Mid-height floor of a delivery robot's column, under the goods bay. It should be light. Origin: column axis on the deck's underside; x right, y rear; bearings from the front toward +x; mm.

- Uprights, M6: below at (±146,-85), (±100,125); above at (±146,-55), (±146,85).
- Bay tub: 3.5 screws from below at (±85,-110), (±85,54). A 5 wide moulding stub hangs at (0,-28).
- M3 screws without nuts: door track at radius 186, bearings -42.5, -2.5, 37.5, 57.5, 97.5, 137.5; circuit board at (±50,120), (±50,170); front bracket, from below, at (±25,-145), (±75,-145).
- Cable grommets for 30 holes at (±80,160).
- Outer shells: seats at x ±211.2, each with M3 screws at y ±7, z -16.
- The front apron's inside is at radius 204.
- Loads: 100 N in the tub. Lifting the robot by its rear pulls each rear upper upright up with 400 N.
- 2,000 yearly.

Lifting governs the thickness. A rear upper upright stands 61 mm from the lower one that holds it down, so the deck bends with 400 × 61 = 24,400 N·mm. If about 100 mm of width shares that, 4 mm sheet sees 24,400 / (100 × 4² / 6) = 92 MPa. At 3 mm it would be 163, too near the yield of 5052-H32.

Aluminium keeps weight out of the column, and this grade folds well. The laser cuts outline and holes in one go, with no tooling.

The disc has a radius of 201.5 mm, 2.5 clear of the apron. Two tabs, 26 mm wide, reach past it at the sides and fold down with a 5 mm inside radius. Their outer faces are the shells' seats. In 4 mm sheet an M3 thread has eight turns, so board, track, bracket and shells need no nuts. A 10 mm hole clears the tub's stub.

The model, in OpenSCAD:

```openscad
// Bay deck. Carries the bay and the door's track; its two tabs carry the shells.

$fn = 96;
eps = 0.01;

// The point at that radius and bearing.
function polar(r, bearing) = [r * sin(bearing), -r * cos(bearing)];

// Four points, x and y to each side of a middle.
function corners(x, y, at = [0, 0]) =
    [for (i = [1, -1], j = [-1, 1]) [at[0] + i * x, at[1] + j * y]];

BASE_R = 250;
SEAM_SCREW_Y = 7;
SEAM_PLATE = [26, 14];
SEAM_SEATS = [[450, 213.5], [510, 211.2], [744, 209]];  // height above the floor and x of the shells' seats; the second is this deck's
M4 = 4.5;
M6 = 6.6;
ALU_T = 4;  // the column's sheet is aluminium, which keeps the centre of mass low
ALU_BEND = 5;
GROMMET_HOLE = 30;
DOOR_BOARD_Y = 145;
DOOR_BOARD_HOLES = corners(50, 25, [0, DOOR_BOARD_Y]);
LOWER_UPRIGHTS = [[146, -85], [-146, -85], [100, 125], [-100, 125]];
UPPER_UPRIGHTS = [[146, -55], [-146, -55], [146, 85], [-146, 85]];
BAY_DECK_Z = 526;
BAY_DECK_R = 201.5;
LINER_MIDDLE = [0, -28];
LINER_BOSSES = corners(85, 82, LINER_MIDDLE);
LINER_GATE_WAY = 10;  // the cut end of the liner's sprue stands over a hole in the deck
BAY_WAYS = [[80, 160], [-80, 160]];  // door, screen
TRACK_SPAN = 100;
TRACK_START = -52.5;
TRACK_EAR_R = 186;
TRACK_EARS = [10, 50, 90];
TRACK_SCREWS = [for (k = [0, 1], b = TRACK_EARS) polar(TRACK_EAR_R, TRACK_START + k * TRACK_SPAN + b)];
APRON_BRACKET_SCREWS = [for (x = [-75, -25, 25, 75]) [x, -145]];

seat_z = SEAM_SEATS[1][0];
seat_x = SEAM_SEATS[1][1];
z = seat_z - BAY_DECK_Z;
tab_end = z - SEAM_PLATE[1] / 2;

// Round holes of one diameter through the deck.
module holes(d, points) {
    for (p = points)
        translate([p[0], p[1], -eps])
            cylinder(d = d, h = ALU_T + 2 * eps);
}

// A filled arch with its two upper corners rounded about the bends' centres.
module arch(r, bottom) {
    bend_x = seat_x - ALU_T - ALU_BEND;
    hull() {
        for (s = [-1, 1])
            translate([s * bend_x, -ALU_BEND])
                circle(r);
        translate([-bend_x - r, bottom])
            square([2 * (bend_x + r), 1]);
    }
}

// The strip across the deck, bent down into a tab at each end.
module folded(width) {
    rotate([90, 0, 0])
        linear_extrude(width, center = true)
            difference() {
                arch(ALU_BEND + ALU_T, tab_end);
                arch(ALU_BEND, tab_end - eps);
            }
}

difference() {
    union() {
        cylinder(r = BAY_DECK_R, h = ALU_T, $fn = 360);
        folded(SEAM_PLATE[0]);
    }
    holes(M6, concat(LOWER_UPRIGHTS, UPPER_UPRIGHTS));
    holes(M4, LINER_BOSSES);
    holes(LINER_GATE_WAY, [LINER_MIDDLE]);
    holes(GROMMET_HOLE, BAY_WAYS);
    holes(3, concat(APRON_BRACKET_SCREWS, TRACK_SCREWS, DOOR_BOARD_HOLES));
    for (y = [-SEAM_SCREW_Y, SEAM_SCREW_Y])
        translate([0, y, z])
            rotate([0, 90, 0])
                cylinder(d = 3, h = 2 * BASE_R, center = true);
}
```
